An optical encoder behind this motor's rear bearing tolerates little end play, so the bearing's outer ring must be clamped in its seat. Taking the ring's front face as datum, the ring is 28 mm outside and 22.9 mm inside, round an inner ring of 17.1 mm that turns at 6000 rpm; the seat's rim lies 0.2 mm behind the datum. Three M3 screws come through the shield from behind at 18.3 mm radius, at 30, 150 and 270 degrees, and end 3 mm ahead of the datum. Two holes of 3.15 mm, 2 mm deep, lie at the same radius at 12 and 168 degrees. The winding leaves 3.5 mm of room in front, and a socket at 90 degrees comes within 17.3 mm of the axis. The shaft may be pulled forward with 78 N. Annual quantity: 20,000.

The screws come from behind, so the plate itself must be the nut. In 3 mm steel an M3 thread has six pitches, and 0.5 mm of room is left to the winding. S235 stamps well, and zinc plating protects it.

Each screw at 0.25 N m pulls with 0.25 / (0.2 x 0.003) = 417 N, about 1250 N in all against a pull of 78 N. The load acts some 4.3 mm inside the screws, so an 8.6 mm wide lobe bends at about 140 MPa, within the steel's 235.

The 23 mm hole presses on the outer ring only and clears the inner ring by almost 3 mm. The body's radius is 16.8 mm, which passes the socket by 0.5 mm. Lobes reach out only at the screws.

Two of the lobes run on to half-sheared pegs, 3 mm across and 1.5 mm high. They hold the threads in line with the screw holes while the fitter works from the other side. They come from the same die, so no loose pins are needed.

CAD program (CadQuery, mm):

```python
"""Bearing retainer. Two half-sheared pegs place it in the shield. Three screws draw it onto the rear outer ring, which stands proud of its seat, with 1250 N.
z runs backward from the plate's front face; the brief's datum, the ring's front face, is at z = 3."""

import math
import cadquery as cq

RETAINER_T = 3
RETAINER_R = 16.8
RETAINER_HOLE = 23
RETAINER_SCREW_R = 18.3
RETAINER_LOBE_R = 4.3
RETAINER_PEG_D = 3
RETAINER_PEG_H = 1.5


def polar(radius, angle):
    return radius * math.cos(math.radians(angle)), radius * math.sin(math.radians(angle))


RETAINER_PLACES = [polar(RETAINER_SCREW_R, a) for a in (30, 150, 270)]
RETAINER_PEGS = [polar(RETAINER_SCREW_R, a) for a in (12, 168)]


def retainer_lobes(radius, z=0):
    """One round each screw of the bearing retainer; two reach on to its pegs."""
    plane = cq.Workplane("XY", origin=(0, 0, z))
    lobes = plane.pushPoints(RETAINER_PLACES[-1:]).circle(radius).extrude(RETAINER_T)
    for (sx, sy), (px, py) in zip(RETAINER_PLACES, RETAINER_PEGS):
        length = math.hypot(px - sx, py - sy) + 2 * radius
        angle = math.degrees(math.atan2(py - sy, px - sx))
        lobes = lobes.add(
            plane.pushPoints([((sx + px) / 2, (sy + py) / 2)])
            .slot2D(length, 2 * radius, angle)
            .extrude(RETAINER_T)
        )
    return lobes


retainer = cq.Workplane("XY").circle(RETAINER_R).extrude(RETAINER_T)
for lobe in retainer_lobes(RETAINER_LOBE_R).vals():
    retainer = retainer.union(cq.Workplane(obj=lobe))

retainer = (
    retainer.edges("|Z")
    .filter(lambda e: abs(math.hypot(e.Center().x, e.Center().y) - RETAINER_R) < 0.01)
    .fillet(2)
)

result = (
    cq.Workplane("XY")
    .add(retainer.val())
    .moveTo(0, 0)
    .circle(RETAINER_HOLE / 2)
    .cutBlind(RETAINER_T)
    .pushPoints(RETAINER_PLACES)
    .circle(3 / 2)
    .cutBlind(RETAINER_T)
    .pushPoints(RETAINER_PEGS)
    .circle(RETAINER_PEG_D / 2)
    .extrude(RETAINER_T + RETAINER_PEG_H)
    .pushPoints(RETAINER_PEGS)
    .circle(RETAINER_PEG_D / 2)
    .cutBlind(RETAINER_PEG_H)
)
```
